A drone's rotor motor turns at up to 7500 rpm, and its shaft must keep the bell in its bearings against 9.7 N of upward thrust. Measured up from the lower bearing's underside, two 4 x 9 x 4 mm bearings lie at 0 to 4 and 9.8 to 13.8 mm, with a 0.3 mm shim under the lower one. The aluminium bell's hub, bored 3.97 mm, sits from 14.1 to 19.8. The removable propeller centres on the shaft by a 4.1 mm hole from 23.3 to 24.7; as it goes on, its lugs first meet their hooks when it is still 2.5 mm above that place. 1,200,000 a year.

One plain 4 mm diameter serves both bearings, the press fit and the propeller's centring, so the whole length can be ground centreless in a single pass. That suits 1.2 million a year. Both ends are turned on bright bar first, then the shaft is hardened. Stainless 420 takes the hardening and needs no plating that would change the fit.

Thrust pulls the rotor up out of its bearings. A groove of 3.2 mm diameter, 0.7 mm wide, sits under the shim for a standard 0.6 mm retaining clip. The 0.9 mm of shaft left below it is sheared by only about 1 MPa.

The top ends at 26.5 mm. When the lugs first touch their hooks, the propeller's plate begins at 25.8, so the shaft has already found the hole. A 0.5 mm chamfer leads it in, and one of 0.3 mm at the bottom leads the shaft into the bearings. The total length is 28.3 mm.

CAD program (OpenSCAD, mm):

```openscad
// Motor shaft, along z, which points up; z = 0 lies 1.5 above the lower bearing's underside.

$fn = 96;

POD_SEAT = -1.5;
SHAFT_D = 4;
SHAFT_LOW = -3.3;
SHAFT_TOP = 25;
LOW_BEARING = POD_SEAT;
SHIM_T = 0.3;
CLIP_T = 0.6;
CLIP_GROOVE = 0.7;
GROOVE_D = 3.2;
GROOVE_LOW = LOW_BEARING - SHIM_T - CLIP_T;

r = SHAFT_D / 2;
top = GROOVE_LOW + CLIP_GROOVE;

module shaft() {
    rotate_extrude()
        polygon([
            [0, SHAFT_LOW],
            [r - 0.3, SHAFT_LOW],
            [r, SHAFT_LOW + 0.3],
            [r, GROOVE_LOW],
            [GROOVE_D / 2, GROOVE_LOW],
            [GROOVE_D / 2, top],
            [r, top],
            [r, SHAFT_TOP - 0.5],
            [r - 0.5, SHAFT_TOP],
            [0, SHAFT_TOP]
        ]);
}

shaft();
```
